A 9 kg inertial unit measures a track trolley's attitude and must return to the same position after every removal, so it needs a seat between itself and the 190 mm wide beam below; 40 a year, outdoors, with shocks of 5 g. From the unit's centre, x along the beam, the unit's base covers 188 × 156 mm, with 8 mm thick feet that reach out to 218 × 140 mm, and is held through these feet by M6 screws at (±101, ±55) and 6 mm dowels at (±101, 0). The beam offers M6 threads at x = −75 and 87, y = ±78, and seats for 6 mm dowels at x = −75, y = ±48; surveyors also need a visible M6 centre mark at x = 0, outside the unit's base.

Two screw patterns that don't match meet here, so the seat is a plate that adapts one to the other. Rubber mounts would soften the 9 × 49 = 441 N of a shock, but would let the unit tilt against the rails, so it is rigid.

All dowel holes and the unit's seat are milled in one set-up in 6061, which ties the unit's axes to the beam's. The dowels are pressed into the plate and stay with it.

At 10 mm thick it takes all 8 mm that the unit's M6 screws reach into it, eight turns. The beam screws lie partly under the unit's base, so they are countersunk flush. The outline of 224 × 194 mm takes in the screws at x = ±101 and leaves a strip beside the unit for the centre mark at y = −88.

A window of 138 × 142 mm removes metal that carries nothing, since every screw and dowel sits in the rim.

The part in CadQuery (millimetres):

```python
"""Inertial base plate."""

import cadquery as cq

CLEAR = {3: 3.4, 4: 4.5, 5: 5.5, 6: 6.6, 8: 9}
SINK = 2.24  # head of an ISO 10642 screw, in diameters
LEAD_IN = 0.5
DOWEL_D = 6
TIGHT = 0.02  # a dowel is pressed into a hole reamed so much under, and slides in one reamed so much over
STUB_END_X = 642
SPIGOT_AT = 10
POCKET_R = 9
SEAT_Y, SEAT_DOWEL_Y = 78, 48  # screws and dowels of what stands on the beam
IMU_X = 545
IMU_W = 156
IMU_SCREW_X = 101
IMU_SCREW_Y = 55
IMU_PLATE, IMU_MARK_Y = (224, 194, 10), -88  # a screw marks the unit's middle, for the survey of the lever arms
IMU_SEAT_X = (470, STUB_END_X - SPIGOT_AT)
SIDES = (-1, 1)


l, w, t = IMU_PLATE
pocket = (
    cq.Workplane("XY")
    .center(sum(IMU_SEAT_X) / 2 - IMU_X, 0)
    .rect(IMU_SEAT_X[1] - IMU_SEAT_X[0] - 24, IMU_W - 14)
    .extrude(t)
    .edges("|Z")
    .fillet(POCKET_R)
)
plate = (
    cq.Workplane("XY")
    .rect(l, w)
    .extrude(t)
    .edges("|Z")
    .fillet(4)
    .cut(pocket)
    .faces(">Z")
    .workplane(origin=(0, 0, t))
    .pushPoints([(x - IMU_X, s * SEAT_Y) for x in IMU_SEAT_X for s in SIDES])
    .cskHole(CLEAR[6], SINK * 6, 90)
    .rarray(2 * IMU_SCREW_X, 2 * IMU_SCREW_Y, 2, 2)
    .hole(6)
    .pushPoints([(0, IMU_MARK_Y)])
    .hole(6)
    .pushPoints(
        [(s * IMU_SCREW_X, 0) for s in SIDES]
        + [(IMU_SEAT_X[0] - IMU_X, s * SEAT_DOWEL_Y) for s in SIDES]
    )
    .cskHole(DOWEL_D - TIGHT, DOWEL_D + 2 * LEAD_IN, 90)
)

result = plate
```
